Ten times a year we need the soft body of a robot hand's longest finger, which curls through 180° on air at up to 2.5 bar and is touched by people. Z runs from its root face to the tip, Y to the palm. It joins these inserts into one finger: a rigid root holder up to Z = 19, with a 5 mm bore on the axis in which a 3.2 mm barb must seal; a nylon sleeve from Z = 9 to 86, 16.5 mm wide, slit every 2.5 mm between Z = 20 and 80, whose uncut strip lies at Y = 6; three U-shaped light guides, the outermost reaching X and Y = 8.25; and a touch plate curved 8.2 mm about Z = 93. The palm's socket is 13 mm deep, from Z = -1 to 12, round at the back with a 9.1 mm radius about Y = 0.1, and flat at Y = 9.2. Neighbouring fingers stand 19.5 mm away, and the tip may reach Z = 115.

The sleeve holds the pressure; the body has to seal, stretch and feel soft. It is cast in very soft silicone, Shore 00-30, round all the inserts in a printed mould, so the body itself has no joint for air to leak through.

The section is 18 × 18 mm with a round back and a flat palm face. That puts 0.75 mm of skin over sleeve and outer guide, or 0.65 mm at the rounded corners. A low seam on each flank stands out by 0.1 mm, which leaves 1.3 mm to a neighbour of the same width. Fine rings on the back take 0.12 mm of the skin. The tip is a smooth dome of 9 mm radius, which covers the touch plate by about 0.8 mm and ends at Z = 102.

A 2.5 mm bore is wide enough to swell to an estimated 8.5 mm at 240% strain; the rubber breaks at 900%. It ends in a half ball at Z = 78.75, level with the sleeve's last slit, so the uncut end of the sleeve holds the rubber beyond it. At the root the rubber runs on through the holder as a 5 mm liner, which the barb squeezes by 28%.

The model, in CadQuery:

```python
"""Long digit."""

import math
import cadquery as cq

DIGIT_R, CORNER_R = 9, 1
ROOT_L, TIP_L = 20, 22  # what doesn't bend, at either end
RING_PITCH = 2.5
RINGS = 24  # slits of the sleeve
DOME = (2.2, 0.9)
DOME_ROWS = (0, 8, 16, 24, 32, 40, 48, 56, 64, 72, 79, 84, 88)  # degrees round the pad
BORE_D, BORE_STOP = 2.5, 1  # it ends in a ball so many slits early, and the far cuff holds the plug of rubber beyond it
SKIN = 0.75  # silicone over the sleeve
RIPPLE_R, RIPPLE_DEPTH = 3, 0.12  # the fine rings on the back
SEAM_R, SEAM_H, SEAM_BACK = 1.5, 0.1, 1  # a low seam this far before the slits, and one before the dome
FLANK_SEAM_Y, FLANK_SEAM_FROM = 0.8, 13  # one more runs along each flank, from the socket's mouth
LINER_D = 5  # the rubber runs on through the holder at this size
VENT_W, VENT_WAY = 1, {"top": -90, "middle": 0, "bottom": 45}  # a slot in the base lets air and spare rubber out of each groove at the casting
SPIGOT_END = 19  # the sleeve's cuff is bonded on it, up to the slits
GROOVE_WAY = {"top": -90, "middle": 0, "bottom": 0}  # where each guide's groove opens, degrees from X
FABRIC_T, SLIT_W = 0.5, 0.6
SLEEVE_R = DIGIT_R - SKIN
SLEEVE_START, SLEEVE_END = 9, 6  # from the root face; into the straight tip
STRIP_Y, STRIP_W = 6.5, 4  # outer face and width of the lap
FLANK_ANGLE, FLANK_DIST, FLANK_R = 35, 6.8, 1.5  # the flanks pass between the middle and the bottom guide
NEUTRAL_Y = STRIP_Y - FABRIC_T
GUIDE_W = 3
CORNER_LANE = DIGIT_R - SKIN - GUIDE_W / 2  # the bottom guide lies under the skin in the palm side's corners
LANES = {"top": (3.7, -3.9), "middle": (5.6, 0.5), "bottom": (CORNER_LANE, CORNER_LANE)}  # x and y of the right leg
FACING = {"top": 1, "middle": -1, "bottom": 1}  # the way along Y that its lid faces
END_W, END_L, END_CHAMFER = 4, 8, 1.2
END_SIDE = {"top": 1, "middle": 1, "bottom": -1}  # they stand out from the leg to this side
ENDS = {lane: (x + END_SIDE[lane] * (END_W - GUIDE_W) / 2, y - FACING[lane] * (END_W - GUIDE_W) / 2) for lane, (x, y) in LANES.items()}
LENS_TURN = {"top": 45, "middle": 90, "bottom": 90}  # of the line through its leads, from X
LOOP_END = {"top": 8, "middle": 8, "bottom": TIP_L - DIGIT_R}  # how far each loop reaches into the tip; the bottom one lies under the pad
PAD_T, PAD_SKIN = 1, 0.8  # it lies under a skin of silicone
PAD_RIM = ((15, 5.5), (45, 3.5), (75, 1))  # degrees round the pad from the palm face, and its half width there
CLIP_W, CLIP_T, CLIP_REACH = 2, 0.8, 2.7  # its jaw bears on 5 mm2 of the guide, whose loss then follows the force
CLIP_GRIP, CLIP_BARB = 0.2, 0.3  # clip and slots are this much narrower than the soft guides; a barb on each jaw sinks into the cladding
COMB_Y, COMB_Z = (-7.4, 3), -8  # its tail keeps the two short loops apart during the pour; the slots' floors clear them, so that a touch doesn't press them
FLANGE_D, FLANGE_T, FLANGE_FLAT, FLANGE_PLAY = 3.8, 1, 1.6, 0.1  # the flat on the cathode's side clocks it in the holder


def sin(degrees):
    return math.sin(math.radians(degrees))


def cos(degrees):
    return math.cos(math.radians(degrees))


def station(part=1):
    """Z of the cross-section that part of the way along the slits; at 1 the tip begins."""
    return ROOT_L + part * RINGS * RING_PITCH


def vault():
    """Z of the centre of the fingertip's dome."""
    return station() + TIP_L - DIGIT_R


def d_section(r):
    """A round back, and a flat palm face."""
    return cq.Workplane().moveTo(-r, 0).threePointArc((0, -r), (r, 0)).lineTo(r, r).lineTo(-r, r).close()


def digit_section(r=DIGIT_R, back=DIGIT_R, corner=CORNER_R, z=0):
    """The same with a back of any depth, and rounded corners."""
    middle = r - corner * (1 - cos(45))
    return (
        cq.Workplane(origin=(0, 0, z))
        .moveTo(-r, 0)
        .ellipseArc(r, back, 180, 360)
        .lineTo(r, r - corner)
        .threePointArc((middle, middle), (r - corner, r))
        .lineTo(corner - r, r)
        .threePointArc((-middle, middle), (-r, r - corner))
        .close()
    )


def guide_outside(lane):
    """Two thick ends, two legs and the loop."""
    x, y = LANES[lane]
    turn = station() + LOOP_END[lane] - x - GUIDE_W / 2
    end = (
        cq.Workplane()
        .moveTo(*ENDS[lane])
        .rect(END_W, END_W)
        .extrude(END_L)
        .edges(f">(1,{-FACING[lane]},0)")
        .chamfer(END_CHAMFER)
    )
    leg = cq.Workplane(origin=(0, 0, END_L)).moveTo(x, y).rect(GUIDE_W, GUIDE_W).extrude(turn - END_L)
    loop = cq.Workplane(origin=(0, 0, turn)).moveTo(x, y).rect(GUIDE_W, GUIDE_W).revolve(180, (0, 0), (0, -1))
    right = end.union(leg)
    return right.union(right.mirror("YZ")).union(loop)


def flank_x(y, inset=0):
    return (FLANK_DIST - inset - y * cos(FLANK_ANGLE)) / sin(FLANK_ANGLE)


def flank_y(inset=0):
    return (FLANK_DIST - inset - (SLEEVE_R - inset) * sin(FLANK_ANGLE)) / cos(FLANK_ANGLE)


def hoop_half(inset, strip_y, start, end):
    """The right half of all that a hoop's outer (inset 0) or inner face encloses."""
    r, y = SLEEVE_R - inset, strip_y - inset
    return (
        cq.Workplane(origin=(0, 0, start))
        .moveTo(0, y)
        .lineTo(flank_x(y, inset), y)
        .lineTo(r, flank_y(inset))
        .lineTo(r, 0)
        .threePointArc((r * cos(45), -r * sin(45)), (0, -r))
        .close()
        .extrude(end - start)
        .edges("|Z")
        .edges(cq.selectors.BoxSelector((1, 1, start), (DIGIT_R, DIGIT_R, end)))
        .fillet(FLANK_R - inset)
    )


def lap(start, end):
    return (
        cq.Workplane()
        .box(STRIP_W, 2 * FABRIC_T, end - start, centered=(True, True, False))
        .translate((0, NEUTRAL_Y, start))
    )


def cuff_room(start, end):
    """What the sleeve encloses."""
    right = hoop_half(FABRIC_T, STRIP_Y, start, end)
    left = hoop_half(FABRIC_T, NEUTRAL_Y, start, end).mirror("YZ")
    return right.union(left).cut(lap(start, end))


def sleeve():
    start, end = SLEEVE_START, station() + SLEEVE_END
    right = hoop_half(0, STRIP_Y, start, end).cut(hoop_half(FABRIC_T, STRIP_Y, start, end))
    left = hoop_half(0, NEUTRAL_Y, start, end).cut(hoop_half(FABRIC_T, NEUTRAL_Y, start, end))
    slits = (
        cq.Workplane("XZ", origin=(0, 0, station(0.5)))
        .rarray(1, RING_PITCH, 1, RINGS)
        .rect(2 * DIGIT_R, SLIT_W)
        .extrude(DIGIT_R, both=True)
    )
    strip = (
        cq.Workplane()
        .box(STRIP_W, FABRIC_T, end - start, centered=(True, True, False))
        .translate((0, STRIP_Y - FABRIC_T / 2, start))
    )
    return right.union(left.mirror("YZ")).union(lap(start, end)).cut(slits).union(strip)


def clip_bar(y, z, width, height):
    """A bar as wide as the clip, from its low corner in Y and Z."""
    return cq.Workplane().box(CLIP_W, width, height, centered=(True, False, False)).translate((0, y, z))


def make_tip_plate():
    pad_r, floor = DIGIT_R - PAD_SKIN, CORNER_LANE - GUIDE_W / 2
    (first, _), (middle, _), (last, _) = PAD_RIM
    jaw = CLIP_GRIP / 2 - GUIDE_W - CLIP_T  # underside of the clip
    grip = GUIDE_W - CLIP_GRIP
    rim = [(half, DIGIT_R * sin(middle - a)) for a, half in reversed(PAD_RIM)]

    # pad
    wedge = (
        cq.Workplane("YZ")
        .polyline([(0, 0), *[(2 * DIGIT_R * cos(a), 2 * DIGIT_R * sin(a)) for a in (first, last)]])
        .close()
        .extrude(DIGIT_R, both=True)
    )
    # it narrows toward the apex
    outline = (
        cq.Workplane(cq.Plane(origin=(0, 0, 0), xDir=(1, 0, 0), normal=(0, cos(middle), sin(middle))))
        .polyline([*rim, *[(-x, y) for x, y in reversed(rim)]])
        .close()
        .extrude(2 * DIGIT_R)
    )
    pad = (
        cq.Workplane("YZ")
        .circle(pad_r)
        .circle(pad_r - PAD_T)
        .extrude(DIGIT_R, both=True)
        .intersect(wedge)
        .intersect(outline)
    )

    # stem
    arm = clip_bar(floor - CLIP_T, 0, DIGIT_R, DIGIT_R).intersect(
        cq.Workplane("YZ").circle(pad_r - PAD_T / 2).extrude(CLIP_W, both=True)
    )
    # clip, open toward the palm face
    arm = arm.union(clip_bar(floor - CLIP_T, jaw, CLIP_REACH + CLIP_T, grip + 2 * CLIP_T))
    arm = arm.cut(clip_bar(floor, jaw + CLIP_T, 2 * CLIP_REACH, grip))
    for side in (1, -1):  # barbs
        face = side * grip / 2
        arm = arm.union(
            cq.Workplane("YZ", origin=(0, floor + CLIP_REACH, -GUIDE_W / 2))
            .polyline([(0, face), (-CLIP_T, face), (-CLIP_T, face - side * CLIP_BARB)])
            .close()
            .extrude(CLIP_W / 2, both=True)
        )
    # tail
    arm = arm.union(clip_bar(COMB_Y[0], jaw, floor - COMB_Y[0], CLIP_T))
    arm = arm.union(clip_bar(COMB_Y[0], COMB_Z, COMB_Y[1] - COMB_Y[0], jaw - COMB_Z))
    for lane in ("top", "middle"):
        arm = arm.cut(clip_bar(LANES[lane][1] - grip / 2, jaw - DIGIT_R, grip, DIGIT_R))
    return pad.union(arm)


def flange_pocket(lane, side):
    """Room in the base for the flange of an LED (side 1) or photodiode (side -1)."""
    x, y = ENDS[lane]
    r, flat = FLANGE_D / 2 + FLANGE_PLAY, FLANGE_FLAT + FLANGE_PLAY
    half = math.sqrt(r**2 - flat**2)
    return (
        cq.Workplane()
        .moveTo(flat, -half)
        .lineTo(flat, half)
        .threePointArc((-r, 0), (flat, -half))
        .close()
        .extrude(-FLANGE_T)
        .rotate((0, 0, 0), (0, 0, 1), side * LENS_TURN[lane])
        .translate((side * x, y, 0))
    )


def groove(lane):
    """Bed of a guide's right leg and thick end, open to the outside; the bottom guide lies in a rebate of the corner."""
    bed = cq.Workplane()
    for (x, y), width, length in ((ENDS[lane], END_W, END_L), (LANES[lane], GUIDE_W, ROOT_L)):
        bed = bed.union(
            cq.Workplane()
            .box(DIGIT_R, DIGIT_R if lane == "bottom" else width, length, centered=False)
            .translate((-width / 2, -width / 2, 0))
            .rotate((0, 0, 0), (0, 0, 1), GROOVE_WAY[lane])
            .translate((x, y, 0))
        )
    return bed


def vents():
    """The slots in the base: from each flange's pocket out through the rim."""
    slots = cq.Workplane()
    for lane, (x, y) in ENDS.items():
        slot = (
            cq.Workplane()
            .box(DIGIT_R, VENT_W, FLANGE_T, centered=(False, True, False))
            .rotate((0, 0, 0), (0, 0, 1), VENT_WAY[lane])
            .translate((x, y, -FLANGE_T))
        )
        slots = slots.union(slot).union(slot.mirror("YZ"))
    for lane in LANES:
        for side in (1, -1):
            slots = slots.cut(flange_pocket(lane, side))
    return slots.intersect(digit_section(z=-FLANGE_T).extrude(FLANGE_T))


def holder(proud):
    """The room that the body leaves for it."""
    part = d_section(DIGIT_R + proud).extrude(SLEEVE_START).union(cuff_room(SLEEVE_START, SPIGOT_END))
    for lane in LANES:
        bed = groove(lane)
        part = part.cut(bed).cut(bed.mirror("YZ"))
    return part.cut(cq.Workplane().circle(LINER_D / 2).extrude(ROOT_L))


def dome():
    """The fingertip, lofted from the digit's section: a half circle from the back, a round pad, and a back that turns over smoothly."""
    full, blend = DOME
    rows = []
    for angle in DOME_ROWS:
        r, back = DIGIT_R * cos(angle), DIGIT_R * (1 - sin(angle) ** full) ** (1 / full)
        corner = CORNER_R * cos(angle) + (blend * r - CORNER_R * cos(angle)) * sin(angle) ** 2
        rows.append(digit_section(r, back, corner, vault() + DIGIT_R * sin(angle)).val())
    return cq.Workplane(obj=cq.Solid.makeLoft(rows))


def half_ring(r, height, z):
    """A torus of that section round the back, which stands so far out of the skin (or into it) at the crown and fades at the sides."""
    return (
        cq.Workplane("XZ")
        .moveTo(DIGIT_R - math.copysign(r, height) - height / 4, 0)
        .circle(r)
        .revolve(180, (0, 0), (0, -1))
        .translate((0, -1.25 * height, z))
    )


def digit_outside():
    outside = digit_section().extrude(vault()).union(dome())
    for side in (1, -1):
        outside = outside.union(
            cq.Workplane(origin=(0, 0, FLANK_SEAM_FROM))
            .moveTo(side * (DIGIT_R - SEAM_R + SEAM_H), FLANK_SEAM_Y)
            .circle(SEAM_R)
            .extrude(vault() - SEAM_BACK - FLANK_SEAM_FROM)
        )
    for z in (station(0), vault()):
        outside = outside.union(half_ring(SEAM_R, SEAM_H, z - SEAM_BACK))
    for k in range(RINGS):
        outside = outside.cut(half_ring(RIPPLE_R, -RIPPLE_DEPTH, station((k + 0.5) / RINGS)))
    return outside.union(cq.Workplane().circle(LINER_D / 2).extrude(-FLANGE_T)).union(vents())


def air_way():
    """The bore, from the nipple's seat to its blind end."""
    r, reach = BORE_D / 2, station(1 - BORE_STOP / RINGS)
    return (
        cq.Workplane("XZ")
        .moveTo(0, -FLANGE_T)
        .lineTo(r, -FLANGE_T)
        .lineTo(r, reach)
        .threePointArc((r * cos(45), reach + r * sin(45)), (0, reach + r))
        .close()
        .revolve(360, (0, 0), (0, 1))
    )


rooms = [sleeve(), *[guide_outside(lane) for lane in LANES], make_tip_plate().translate((0, 0, vault())), holder(SKIN), air_way()]
body = digit_outside()
for room in rooms:
    body = body.cut(room)

result = body
```
